A status lamp on a toy robot's circuit board must be seen at the belly, and this clear piece brings its light there. All depths are from the floor of a recess in the belly, on the lamp's axis. The board's face lies 41.5 mm behind, and 2.5 mm in front of it must stay free for the lamp. The floor is 1.5 thick with a 4.6 hole. A ring, fitted afterwards from the front, has a 4.4 bore from 1.3 to 6 mm in front of the floor and ends at 8.9. Between floor and ring there is room out to 8.8 across. The piece must stay put in drops and be safe from fingers. 50,000 a year.

Board and belly are too far apart for a plain window, so lens and light pipe are one piece. The pipe is 38.5 mm long and ends 3 mm from the board. A rod this slender could snap in a drop if it were acrylic; polycarbonate is tougher and still clear.

Draft sets the pipe's shape: 3 mm at the lamp grows at 0.8 degrees to 4.1 at the floor, which still passes the 4.6 hole. A flange, 7 mm across and 1.2 thick, lies on the floor, and the ring traps it with 0.1 of play, so it needs no glue or pegs.

In front the lens is 4.2 across in the 4.4 bore. Its domed tip reaches 8 mm, 0.9 short of the ring's front, so the ring takes the knocks. The mould parts under the flange and has a polished cavity.

CAD program (build123d, mm):

```python
"""Lamp lens."""

import math
from build123d import *

RIB = 1.2
FINE_DRAFT = math.tan(math.radians(0.8))  # a side, along the pipe
LAMP_R = 2.1
RING_FLOOR = 39
PIPE_D = 3
PIPE_END = 0.5


def light_pipe(floor):
    """From the lamp on the main board up to z = 0."""
    return [(0, PIPE_END - floor), (PIPE_D / 2, PIPE_END - floor), (PIPE_D / 2 + (floor - PIPE_END) * FINE_DRAFT, 0)]


with BuildPart() as part:
    with BuildSketch(Plane.XZ):
        with BuildLine():
            Polyline((0, 8), *light_pipe(RING_FLOOR), (LAMP_R + 1.4, 0), (LAMP_R + 1.4, RIB), (LAMP_R, RIB), (LAMP_R - 0.08, 7))
            RadiusArc((0, 8), (LAMP_R - 0.08, 7), 2.6)
        make_face()
    revolve(axis=Axis.Z)

result = part.part
```
